Three loose blades spin under a robotic mower. This part surrounds them, moves up and down with them, and must still let grass reach them.

Datum: the blades' axis; heights from the ground at mid setting; mm.

- Blades: 18 wide, tips at radius 90, corners out to 91.5 as they swing, z 45, 3,200 rpm. Parts on their disc reach z 54 at radius 63.
- Mount: a flat cup floor above, at z 67, with 3.9 mm screws at radius 33.5 and angles of 0, 120 and 240°.
- A turning hub, 36 across, and four screw heads out to radius 23 need a free middle.
- Two 4 mm drains in the cup at (16, ±28) stay open.
- A chassis wall stands 99 behind the axis.
- Load: a broken blade, 2.5 g at 30 m/s, about 1.1 J.
- Wet grass and stones. 30,000 a year.

Feet must be kept from the sides, while grass must come in upright from the front and leave behind. So the guard is a round hood whose skirt is cut into teeth fore and aft.

At the sides the skirt hangs to z 38, 7 mm below the blades. In the two mouths, 119 mm wide at the hem, it ends at 49, 4 mm above them, but for six teeth in each that hang to 38. A closed skirt would press the grass flat before the blades reach it.

The outside radius is 96 mm. That leaves about 3 mm to the blade tips inside, but only 1.6 mm to their corners when the blades swing, so the skirt's radius must be true to 1 mm. To the chassis wall behind it leaves 3 mm. The top slopes down beyond radius 62, by 12°: water runs off, but wet clippings stay and must be brushed away.

PP-GF30, 2.5 mm thick, is moulded in a simple two-part tool, because the edges of the gaps between the teeth lean at 3° and shut off without slides. The middle hole is 50 mm. Whether the skirt stops a broken blade remains to be tested. Open mouths, two fifths of the way round, could not: their edge lies 4 mm above the blades, and a broken one would fly out beneath it. So each mouth has upright teeth down to z 38 with gaps of at most 12 mm, which let grass through but not a blade 18 mm wide that flies flat. One that tips on edge, or a splinter narrower than the gap, can still pass. The teeth are 7 mm wide at the tip and 8 at the root, which is rounded. One alone is weaker than the closed skirt and may have to take the whole 1.1 J, so they belong in the same test. They also fill over a third of each mouth: a mowing trial must show that long grass still comes in upright.

The part in CadQuery (millimetres):

```python
"""Blade guard."""

import cadquery as cq

WALL = 2.5
CLEAR = 4.4

CUP_Z = (67, 135)
CUT_MOTOR_PCD = 38
DRAINS, DRAIN_D = [(16, -28), (16, 28)], 4  # through cup and guard, for water and cooling air
GUARD_R, GUARD_HEM, GUARD_SCREW_R = 96, (38, 49), 33.5
MOUTH_GAP, MOUTH_PITCH = 12, 11.6  # width between two teeth, which stops a blade 18 wide; degrees from gap to gap
SHUT_OFF = 3  # the lean of edges along which the mould's halves shut on each other


def guard_body(t):
    top, hem = CUP_Z[0] - t, GUARD_HEM[0] - t
    crown = (62 - 0.1 * t, top)
    shoulder = (GUARD_R - 1 - t, CUP_Z[0] - 7 - 0.8 * t)
    profile = (
        cq.Sketch()
        .polygon([(0, hem), (GUARD_R - t, hem), shoulder, crown, (0, top), (0, hem)])
        .vertices(cq.selectors.NearestToPointSelector((*crown, 0)))
        .fillet(20)
        .reset()
        .vertices(cq.selectors.NearestToPointSelector((*shoulder, 0)))
        .fillet(6 - t)
        .reset()
    )
    return cq.Workplane("XZ").placeSketch(profile).revolve(360, (0, 0, 0), (0, 1, 0))


def guard_mouths():
    """Seven gaps ahead and seven behind, where the grass passes; the teeth between them hold back a broken blade."""
    gap = (
        cq.Workplane("XY", origin=(GUARD_R, 0, GUARD_HEM[0] - 1))
        .rect(20, MOUTH_GAP)
        .extrude(GUARD_HEM[1] - GUARD_HEM[0] + 1, taper=SHUT_OFF)
        .faces(">Z")
        .edges()
        .fillet(2)  # rounds the roots of the teeth
    )
    return [gap.rotate((0, 0, 0), (0, 0, 1), a + k * MOUTH_PITCH) for a in (0, 180) for k in range(-3, 4)]


guard = guard_body(0).cut(guard_body(WALL))
for mouth in guard_mouths():
    guard = guard.cut(mouth)

guard = (
    guard.faces(">Z")
    .workplane(origin=(0, 0, 0))
    .hole(CUT_MOTOR_PCD + 12)
    .polarArray(GUARD_SCREW_R, 0, 360, 3)
    .hole(CLEAR)
    .pushPoints(DRAINS)
    .hole(DRAIN_D)
)

result = guard
```
